Between two belt stages in a robot's forearm runs a short upright shaft. Design its housing. Datum: shaft axis on the frame's floor, x toward the driven pulley, in mm.

- Two flanged bearings, 19 across and 6 wide, flange 22 x 1.5. One spans z = 0 to 6 with its flange down, the other z = 25 to 31 with its flange up.
- A pinion 20.5 across its flanges turns between them. Its 15 wide belt leaves along +x and pulls 310 N at peak.
- The upper bearing sets the shaft's height. Clamping the shaft must not load the balls.
- Frame: M4 threads at (-9, ±20.5) and (6, ±20.5), each in a machined pad 11 across with its top at z = 0. Between the pads the casting lies 1.5 lower. The belt is tensioned by moving the housing 1.5 each way along x.
- A dished wheel turns above. From z = 24 up, stay within a circle of 52 and below the upper flange's top.
- 1,500 a year.

The belt has to get out on one side while both bearings stay in line. That gives a C, milled from 6061, with both 19 mm seats bored in one pass from the top.

The upper bearing's flange rests on the top face at 29.5 mm and sets the shaft's height. The lower flange lies in a recess 1.8 mm deep, 0.3 mm more than it needs. The lower bearing can float, so the clamped shaft doesn't pull through the balls.

The window between the seats is open to the front and sides. Behind it stands a spine 8 mm thick and 26 mm wide, 0.8 mm from the pinion's flanges. Half the belt's pull, 155 N, acts on the upper seat 22 mm above the window's floor. That bends the spine to about 13 MPa before belt preload, which is low for 6061.

The foot is 52 x 33 mm and 5 mm thick, with four slots for the tensioning travel. The upper body stays within 21.5 mm of the axis, inside the wheel's dish.

The model, in OpenSCAD:

```openscad
// Countershaft housing.
// A C with both bearing seats bored in line; it slides on the frame's floor, to tension the second belt.

$fn = 96;
eps = 0.01;

CLEAR_4 = 4.5;  // ISO 273 medium
LEAD_IN = 0.5;
FLOOR_Z = 206;  // top of the frame's machined pads, from the robot's mounting face; the housing's own z = 0 lies here
PINION_L = 19;

// F698; the upper one sets the shaft's height, the lower one floats
BEARING_D = 19;
BEARING_W = 6;
BEARING_FLANGE_D = 22;
BEARING_FLANGE_T = 1.5;
BEARING_FLOAT = 0.3;
BEARINGS_Z = [FLOOR_Z, FLOOR_Z + BEARING_W + PINION_L];

HOUSING_W = 26;
HOUSING_BACK = 19;
HOUSING_FRONT = 14;
HOUSING_SPINE = 8;
HOUSING_FOOT_W = 52;
HOUSING_FOOT_T = 5;
HOUSING_CORNER = 4;
HOUSING_PLAY = 3;
HOUSING_HOLES = [for (x = [-9, 6], s = [-1, 1]) [x, s * 20.5]];
WHEEL_Z = BEARINGS_Z[1] + BEARING_W;

HOUSING_H = WHEEL_Z - BEARING_FLANGE_T - FLOOR_Z;
HOUSING_RECESS = BEARING_FLANGE_T + BEARING_FLOAT;
HOUSING_WINDOW = [BEARING_W, BEARING_W + PINION_L + BEARING_FLOAT];

// A box between the limits x, y and z.
module block(x, y, z) {
    translate([x[0], y[0], z[0]])
        cube([x[1] - x[0], y[1] - y[0], z[1] - z[0]]);
}

module drilled(d, depth) {
    translate([0, 0, -depth])
        cylinder(d = d, h = depth + eps);
}

module lead_in(d) {
    translate([0, 0, -LEAD_IN - eps])
        cylinder(r1 = d / 2 - eps, r2 = d / 2 + LEAD_IN + eps, h = LEAD_IN + 2 * eps);
}

// A bored seat with its lead-in.
module seat(d, depth) {
    drilled(d, depth);
    lead_in(d);
}

module slot(length, d) {
    hull()
        for (s = [-1, 1])
            translate([s * length / 2, 0])
                circle(d = d);
}

module housing_foot() {
    offset(r = HOUSING_CORNER)
        offset(delta = -HOUSING_CORNER)
            translate([-HOUSING_BACK, -HOUSING_FOOT_W / 2])
                square([HOUSING_BACK + HOUSING_FRONT, HOUSING_FOOT_W]);
}

module housing_body() {
    hull() {
        for (s = [-1, 1])
            translate([HOUSING_CORNER - HOUSING_BACK, s * (HOUSING_W / 2 - HOUSING_CORNER)])
                circle(r = HOUSING_CORNER);
        circle(d = HOUSING_W);
    }
}

module countershaft_housing() {
    difference() {
        union() {
            linear_extrude(HOUSING_FOOT_T) housing_foot();
            linear_extrude(HOUSING_H) housing_body();
        }

        block([HOUSING_SPINE - HOUSING_BACK, HOUSING_W], [-HOUSING_W, HOUSING_W], HOUSING_WINDOW);

        translate([0, 0, HOUSING_H])
            seat(BEARING_D, HOUSING_H);
        mirror([0, 0, 1])
            drilled(BEARING_FLANGE_D + 0.5, HOUSING_RECESS);
        translate([0, 0, HOUSING_RECESS])
            mirror([0, 0, 1])
                lead_in(BEARING_D);

        for (p = HOUSING_HOLES)
            translate([p[0], p[1], -eps])
                linear_extrude(HOUSING_FOOT_T + 2 * eps)
                    slot(HOUSING_PLAY, CLEAR_4);
    }
}

countershaft_housing();
```
